Six blocks on each rover hold the wheel shafts under its frame tubes, 120 a year. Each takes one sealed self-aligning bearing, 10 x 30 x 14 mm, with its axis 20 mm below the tube's flat underside. Two M5 screws, 42 mm apart and centred over the axis, come down through the tube and reach 5 mm below it. Some bearings are bonded in place and others must be free to slide 1.5 mm lengthwise in the block, which is the same for both. A 15 mm washer on the shaft's end must be reachable from the far side. Bumps push up with 330 N. The ground is 66 mm below the axis, and mud splashes everything.

The load presses the block up against its tube, so the metal matters most above the bearing. There the 20 mm rise leaves 5 mm; around the sides and below, a 17.5 mm outer radius leaves 2.5 mm and stays 48 mm off the ground.

S235 is strong enough at these walls and holds an M5 thread in a foot only 5 mm thick. The foot is 54 mm long, to take the screws at 42 mm, and blends into the body with 3.5 mm radii.

The seat is 30.02 mm, a sliding fit that also leaves room for retaining compound, so one block serves fixed and floating bearings. It is 14 mm deep and ends in a 2 mm lip with a 25 mm opening, through which the end washer and its screw pass. Outline and seat are milled in one set-up, which ties the axis to the mounting face. The block is then faced, tapped, tumbled and painted, with seat and threads masked: a coat of 0.05 mm would narrow the seat by 0.1 mm and keep the bearing out. Where the bearing must slide, the bare seat is greased against rust.

The part in CadQuery (millimetres):

```python
"""Bearing block. Hangs under a tube, whose underside is at y = 20; z is the bearing's axis. The bearing goes in from z = 0, toward the lip."""

import cadquery as cq

BEARING_D = 30
BEARING_W = 14
SEAT_D = BEARING_D + 0.02
BLOCK_R, BLOCK_W, BLOCK_RISE, BLOCK_FOOT, BLOCK_FOOT_T, BLOCK_BOLTS = 17.5, 16, 20, 54, 5, 42
BLOCK_LIP_D, BLOCK_CORNER = 25, 3.5

block = (
    cq.Workplane("XY")
    .moveTo(-BLOCK_R, 0)
    .threePointArc((0, -BLOCK_R), (BLOCK_R, 0))
    .lineTo(BLOCK_R, BLOCK_RISE - BLOCK_FOOT_T)
    .lineTo(BLOCK_FOOT / 2, BLOCK_RISE - BLOCK_FOOT_T)
    .lineTo(BLOCK_FOOT / 2, BLOCK_RISE)
    .lineTo(-BLOCK_FOOT / 2, BLOCK_RISE)
    .lineTo(-BLOCK_FOOT / 2, BLOCK_RISE - BLOCK_FOOT_T)
    .lineTo(-BLOCK_R, BLOCK_RISE - BLOCK_FOOT_T)
    .close()
    .extrude(BLOCK_W)
    .edges("|Z")
    .filter(lambda e: abs(e.Center().x) < BLOCK_R + 1 and 1 < e.Center().y < BLOCK_RISE - 1)
    .fillet(BLOCK_CORNER)
)
block = block.cut(cq.Workplane("XY").circle(BLOCK_LIP_D / 2).extrude(BLOCK_W))
block = block.cut(cq.Workplane("XY").circle(SEAT_D / 2).extrude(BEARING_W))
block = block.faces("<Z").edges("%CIRCLE").filter(lambda e: e.IsClosed()).chamfer(0.5)

bolts = (
    cq.Workplane("XZ", origin=(0, 0, BLOCK_W / 2))
    .rarray(BLOCK_BOLTS, 1, 2, 1)
    .circle(2.5)  # tapped M5
    .extrude(-BLOCK_RISE)
)

result = block.cut(bolts)
```
